The upper end of a robot's leg needs a hood against concrete dust, rain and knocks. The leg hangs on a hip drive that enters through its side. x points away from the hip, z up from the floor.
- Below, it meets a lower cover at z 518: x ±69, y −60 to 78, with the corners at +x bevelled 11 × 12 (front) and 12 × 20 (back).
- Hip: 100 mm round, axis at y 0, z 580, entering through the side at x −69. The leg swings about it, ±30°.
- Under the hip, a plate fixed to the outside of the lower cover (x −71 to −69) closes that side between y ±51, up to z 560.
- The leg's backbone has M4 threads in its edge at y 76: x −1, z 548 and 630.
- Tallest piece inside: z 709, at x 47 to 57, y −32 to −16.
- Nothing above z 820.
- It must come off with the hip in place. 40 a year.

Forty hoods a year don't pay for an injection mould, so I print them in ASA, which stands sun and rain. The wall is 2 mm.

The hip stays put when the hood comes off, and that settles the opening. It is a 103 mm hole, 1.5 mm clear of the drive all round, and below it a slot of the same width runs down to the lower edge. The hood simply lifts off. The gap stays even as the leg swings, because the hole is centred on the hip's axis. The plate on the lower cover closes the slot up to z 560. Above that, a corner up to 5 mm wide stays open on each side of the drive.

The roof drains to the hip's side, and an open gap of 1.5 mm round the drive would let rain and dust in. So a strip of self-adhesive oiled felt, 2 mm thick and 8 wide, goes round the drive at x −73 to −65, with its ends meeting underneath. The edge of the hole presses it by 0.5 mm, and so does the round edge of the plate. The felt gives enough for the hood to lift off past it.

The two corners need closing as well: when the leg swings 30°, one of them comes to lie above the drive's widest part, and rain would run in. The hood can't close them, because it has to pass the drive. So I ask the lower cover's designer to take the plate up to z 568 on both sides of the drive, still between y ±51 and with its round edge still 51.5 mm from the hip's axis. Until that is done, the hood doesn't keep rain and dust out at the corners. Even then, slits under 1 mm wide remain there, and some dust and a few drops will still get in.

The top is at 720, which leaves 9 mm over the tallest piece inside. Toward the hip it slopes down to 686. A band 17 mm high and 1.2 proud runs round the lower edge and hides small steps at the seam.

Two M4 screws through the back wall go into the backbone's edge, which touches the wall from inside, so tightening them doesn't bend it. The hood is printed mouth down, with support under the roof and under the top of the hip's hole.

CAD program (CadQuery, mm):

```python
"""Upper cover A."""

import cadquery as cq

CORNER_X = 267
HIP_Z = 580
CLEAR = {3: 3.4, 4: 4.5, 5: 5.5, 6: 6.6}
BEAM_OUT = 152
HIP_X = BEAM_OUT - CORNER_X
OUTPUT_Z = 110
COVER_X, COVER_FRONT, COVER_BACK, COVER_WALL = 69, -60, 78, 2
COVER_PLAN = [(-COVER_X, COVER_FRONT), (58, COVER_FRONT), (COVER_X, -48), (COVER_X, 58), (57, COVER_BACK), (-COVER_X, COVER_BACK)]
SEAM_Z = 518
BAND_TOP = 535
COVER_TOP = 720
SHOULDER_Z = 686
RIB_H = 1.2
RIB_W = 4.4
HIP_GAP_R = 51.5  # presses the 2 mm felt on the 100 mm drive by 0.5
COVER_SCREW_Z = (500, 548, 630)
BACK_RIB_X, BACK_RIB_TOP = 52, 648
SPINE_IN = HIP_X + OUTPUT_Z
SPINE_T = 8
SPINE_X = SPINE_IN + SPINE_T / 2


def grown(plane, points, by):
    """A convex outline on the plane, moved outward."""
    outline = plane.polyline(points).close()
    return outline.offset2D(by, "intersection") if by else outline


def hood(by):
    """The upper cover's outer body, grown by a distance."""
    foot = SEAM_Z - 10
    from_front = [(-COVER_X, foot), (COVER_X, foot), (COVER_X, COVER_TOP - 8), (COVER_X - 8, COVER_TOP), (5, COVER_TOP), (-COVER_X, SHOULDER_Z)]
    from_side = [(COVER_FRONT, foot), (COVER_BACK, foot), (COVER_BACK, 650), (52, COVER_TOP - 10), (40, COVER_TOP), (COVER_FRONT + 5, COVER_TOP), (COVER_FRONT, COVER_TOP - 5)]
    body = grown(cq.Workplane("XY", origin=(0, 0, SEAM_Z)), COVER_PLAN, by).extrude(COVER_TOP - SEAM_Z)
    body = body.intersect(grown(cq.Workplane("XZ"), from_front, by).extrude(100, both=True))
    return body.intersect(grown(cq.Workplane("YZ"), from_side, by).extrude(100, both=True))


def make_upper_cover_a():
    outer, room = hood(0), hood(-COVER_WALL)

    # seam band
    band = (
        grown(cq.Workplane("XY", origin=(0, 0, SEAM_Z)), COVER_PLAN, RIB_H)
        .extrude(BAND_TOP - SEAM_Z)
        .edges("|Z")
        .fillet(2)
    )

    back = cq.Plane(origin=(0, COVER_BACK, 0), xDir=(-1, 0, 0), normal=(0, 1, 0))
    rib_foot = BAND_TOP - 3
    back_rib = (
        cq.Workplane(back)
        .center(-BACK_RIB_X, (rib_foot + BACK_RIB_TOP) / 2)
        .rect(RIB_W, BACK_RIB_TOP - rib_foot)
        .extrude(RIB_H - 0.2, taper=45)
    )

    # it comes down over the hip
    hip_gap = (
        cq.Workplane("YZ", origin=(-COVER_X - 2, 0, 0))
        .moveTo(-HIP_GAP_R, SEAM_Z)
        .lineTo(-HIP_GAP_R, HIP_Z)
        .threePointArc((0, HIP_Z + HIP_GAP_R), (HIP_GAP_R, HIP_Z))
        .lineTo(HIP_GAP_R, SEAM_Z)
        .close()
        .extrude(6)
    )

    screws = (
        cq.Workplane("XZ", origin=(0, COVER_BACK, 0))
        .pushPoints([(SPINE_X, z) for z in COVER_SCREW_Z[1:]])
        .circle(CLEAR[4] / 2)
        .extrude(COVER_WALL)
    )

    return outer.union(band).union(back_rib).cut(room).cut(hip_gap).cut(screws)


result = make_upper_cover_a()
```
